A robot's drive wheel runs on a bearing of its own, and the gearbox shaft passes through the middle to turn it. Design the fixed stub that carries the bearing. Distances are outward from the mounting arm's face.

- Arm: 19 thick, with a 70 mm bore whose outer 14 mm are free. Six M8 screws on a 96 circle pass through arm and stub into the gearbox.
- Shaft: 25 across, turning, right through the stub.
- Bearing: 40 x 80 x 30.2, inner ring from 20 to 50.2; the ring stands still.
- Wheel: hub web faces the arm at 18, mid-plane at 40, radius 100.
- Load: 2 kN, doubled over floor joints, and 1.6 kN sideways at the ground in a skid.
- The wheel must come off for service.
- 800 a year.

All its working faces are round and share one axis, so it is turned from C45, with the bearing seat ground.

A pilot 69.96 across enters the arm's bore by 8 and centres the wheel on the gearbox. The flange is 112 across and 8 thick; M8 heads on it end at 16, 2 short of the hub. A 47 mm neck leads to a shoulder at 20 for the inner ring. The seat is 39.98, a sliding fit that suits a ring that doesn't turn and lets the wheel come off. A circlip groove at 50.2 holds the ring.

The bore is 28, so the shaft runs 1.5 clear all round and carries no wheel load. The weakest loaded section is where the seat begins. There, 4 kN at 20 mm plus 1.6 kN at 100 mm make 240 N m. On a 40/28 tube, 4.8 cm³, that is 50 MPa, before the corner there is counted.

A sharp corner between seat and shoulder couldn't be ground, and a crack would start there. So that corner has a radius of 0.8, which clears the 1.1 on the bearing's inner ring. With it the stress peaks at about 2.3 times 50, or 115 MPa. C45 stands 200 or more in endless bending, so that is low enough for a part that sees every floor joint.

The model, in build123d:

```python
"""Wheel spindle."""

import math
from collections import namedtuple
from functools import cache
from build123d import *

PITCH = {3: 0.5, 4: 0.7, 5: 0.8, 6: 1, 8: 1.25, 10: 1.5, 12: 1.75}  # ISO coarse threads
CLEAR = {3: 3.4, 4: 4.5, 5: 5.5, 6: 6.6, 8: 9, 10: 11}
LEAD_IN = 0.5


def polar(r, angle):
    return r * math.cos(math.radians(angle)), r * math.sin(math.radians(angle))


def bolt_circle(d, count, start=0):
    return [polar(d / 2, start + 360 * k / count) for k in range(count)]


WHEEL_W = 50
TRACK = 680
ARM_X = 281
ARM_T = 19.05
GEAR_PILOT = 70
GEAR_BOLTS = bolt_circle(96, 6)
SHAFT_D = 25
SPINDLE_FLANGE, BEARING_3208 = 8, (40, 80, 30.2)  # a side skid puts 5.5 kN on one row
SPINDLE_SEAT = BEARING_3208[0] - 0.02
SPINDLE_ROOT_R = 0.8  # where the seat meets its shoulder; it clears the 1.1 on the bearing's inner ring
WHEEL_OUT = TRACK / 2 - WHEEL_W / 2 - ARM_X - ARM_T  # from the arm's face to the wheel
HUB_DISH = 3
HUB_LIP = 2
CUT = Mode.SUBTRACT
DOWN = (0, 0, -1)
Bore = namedtuple("Bore", "kind at way d depth blind sink pitch", defaults=(0, 0, 0))


def drilled(d, spots, t, kind="drill", sink=0):
    """Holes down through a plate that lies on z = 0."""
    return [Bore(kind, (x, y, t), DOWN, d, t, sink=sink) for x, y in spots]


def tan(angle):
    return math.tan(math.radians(angle))


def outline(corners):
    """A sketch through corners (x, y) or (x, y, radius)."""
    turn = sum(a[0] * b[1] - a[1] * b[0] for a, b in zip(corners, corners[1:] + corners[:1]))
    with BuildSketch(mode=Mode.PRIVATE) as sketch:
        Polygon(*[c[:2] for c in corners[::1 if turn > 0 else -1]], align=None)
        for x, y, r in (c for c in corners if len(c) > 2 and c[2]):
            fillet(sketch.vertices().sort_by_distance((x, y, 0))[0], r)
    return sketch.sketch


def turned(profile, plane=Plane.XY, mode=Mode.ADD):
    """Revolves corners (diameter, height) about a plane's z axis."""
    revolve(plane * (Plane.XZ * outline([(d / 2, *rest) for d, *rest in profile])), Axis(plane.origin, plane.z_dir), mode=mode)


def bore(holes):
    """Cuts machined holes; threads are plain, at the major diameter."""
    tools = []
    for h in holes:
        wall = [(h.sink, 0), (h.d, (h.sink - h.d) / 2)] if h.sink else [(h.d, 0)]
        wall += [(h.d, h.depth)]
        if h.blind:
            core = {"tap": h.d - (h.pitch or PITCH.get(h.d, 0)), "ream": h.d - 0.5, "drill": h.d}[h.kind]
            wall += [(core, h.depth), (core, h.blind)] * (h.kind != "drill") + [(0, h.blind + core / 2 / tan(59))]
        else:
            wall += [(0, h.depth)]
        section = Plane.XZ * outline([(0, 0)] + [(d / 2, z) for d, z in wall])
        tools.append(Plane(h.at, z_dir=h.way) * Solid.revolve(section.face(), 360, Axis.Z))
    if tools:
        add(tools, mode=CUT)


def stepped(*steps, lead=LEAD_IN):
    """Corners of a turned outside from steps (diameter, from, to), chamfered at both ends; a negative lead gives a bore.
    A step after the first may add a radius for the corner where it starts."""
    (d0, z0), *middle, (d1, z1) = [c for d, start, end, *r in steps for c in ((d, start, *r), (d, end))]
    return [(d0 - 2 * lead, z0), (d0, z0 + abs(lead)), *middle, (d1, z1 - abs(lead)), (d1 - 2 * lead, z1)]


def bored(*steps):
    return stepped(*steps, lead=-LEAD_IN)


def sleeve(outside, inside=None, holes=(), grooves=()):
    """A turned piece from its outside, its bore, its drilled holes and its grooves (diameter, from, to)."""
    with BuildPart() as piece:
        turned(outside + (inside[::-1] if inside else [(0, outside[-1][1]), (0, outside[0][1])]))
        for d, start, end in grooves:
            turned([(d, start), (d + 10, start), (d + 10, end), (d, end)], mode=CUT)
        bore(holes)
    return piece.part


BEARINGS_FROM = WHEEL_OUT + HUB_DISH + HUB_LIP  # from the arm's outer face
BEARINGS_TO = BEARINGS_FROM + BEARING_3208[2]
SPINDLE_SHAPE = (stepped((GEAR_PILOT - 0.04, -8, 0), (112, 0, SPINDLE_FLANGE), (47, SPINDLE_FLANGE, BEARINGS_FROM), (SPINDLE_SEAT, BEARINGS_FROM, BEARINGS_TO + 6, SPINDLE_ROOT_R)),
                 bored((SHAFT_D + 3, -8, BEARINGS_TO + 6)))
SPINDLE_GROOVES = [(37.5, BEARINGS_TO, BEARINGS_TO + 1.85)]  # DIN 471, 40 x 1.75
SPINDLE_HOLES = drilled(CLEAR[8], GEAR_BOLTS, SPINDLE_FLANGE)


@cache
def make_wheel_spindle():
    return sleeve(*SPINDLE_SHAPE, SPINDLE_HOLES, SPINDLE_GROOVES)


result = make_wheel_spindle()
```
